A therapy machine has a blade that travels along an open channel. Two equal lips, one from each side, must close the slot against bedding and fingers.

Datum: the centre of the lip's groove.
- The groove is 4.4 mm round, with a mouth 2.2 mm high that faces the slot. The slot's centre plane is 14.5 mm away, and its open width starts 3.5 mm from the datum.
- A 1.2 mm spring wire runs inside the lip's edge, draws it into the groove lengthwise and stays there.
- The blade is 4 mm thick and passes along the centre plane at 14 mm/s. Its foot, equally thick but longer, travels below the lips and reaches 0.2 mm above the datum.
- At rest, nothing may stand more than 3.7 mm above the datum. Beside the blade the lips may rise further, as the slot is open above them.
- End walls are 714 mm apart.
- Wiped with disinfectant; 4,000 a year.

The lip has to bend aside for the blade and spring back for years, under disinfectant, so it is silicone. Its section is constant, so it is extruded and cut to 713.7 mm.

A 4 mm bead sits in the 4.4 mm groove with room to slide. It has a 1 mm hole for the wire and a 0.5 mm slit on its outer side, through which the wire is rolled in. The wire takes the pull when the lip is drawn in, so that the silicone does not stretch. In a 1.3 mm hole it would have 0.1 mm of play and slip through, so the hole is 0.2 mm smaller than the wire, and the silicone grips it along its whole length. A 0.8 mm slit would open nearly a third of so small a hole; 0.5 mm opens a sixth, and the rest holds the wire. Even if the wire spreads the bead by the full 0.2 mm, to 4.2 mm, 0.2 mm of room is left in the groove.

The tongue leaves the bead 1.8 mm thick, which passes the 2.2 mm mouth. Past the ledge it thins to 1.2 mm, so that it bends easily, and it reaches 14.5 mm, where it meets its twin. It also rises: the tip's underside is 2 mm above the datum. At the faces of the 4 mm blade the tongue still clears the foot by 1.2 mm. The tip's top, at 3.2 mm at rest, stays below the limit. Beside the blade each tip gives way by 2 mm, which bends its top up to about 7 mm above the datum, into the open.

The part in CadQuery (millimetres):

```python
"""Slot lip."""

import cadquery as cq

CROSS_Y = 754
CROSS_W = 66
CROSS_WALL = 2
CROSS_END = CROSS_Y + CROSS_W
CHANNEL_Y = 106
CHANNEL_L = CROSS_END - CROSS_WALL - CHANNEL_Y
LIP_L = CHANNEL_L + 1.7  # 0.3 less than the room between the end walls
BEAD_AT = (14.5, 45.3)
BEAD_D = 4
BEAD_SLIT = 0.5
LIP_T = 1.8
LIP_WIRE_D = 1.2

bead = cq.Workplane("XZ").circle(BEAD_D / 2).extrude(LIP_L / 2, both=True)

reach = BEAD_AT[0]  # the two lips meet, and part only round the blade
lip = (
    cq.Workplane("XZ")
    .polyline([(0, -LIP_T / 2), (0, LIP_T / 2), (-4.5, LIP_T / 2), (-reach, 3.2), (-reach, 2), (-4.8, -LIP_T / 2)])
    .close()
    .extrude(LIP_L / 2, both=True)
)

# smaller than the wire, so that the silicone grips it
wire = cq.Workplane("XZ").circle(LIP_WIRE_D / 2 - 0.1).extrude(LIP_L / 2, both=True)

# the wire is rolled in sideways, and then draws the lip into its groove
slit = cq.Workplane("XZ").moveTo(BEAD_D / 2, 0).rect(BEAD_D, BEAD_SLIT).extrude(LIP_L / 2, both=True)

piece = bead.union(lip).cut(wire).cut(slit)

result = piece
```
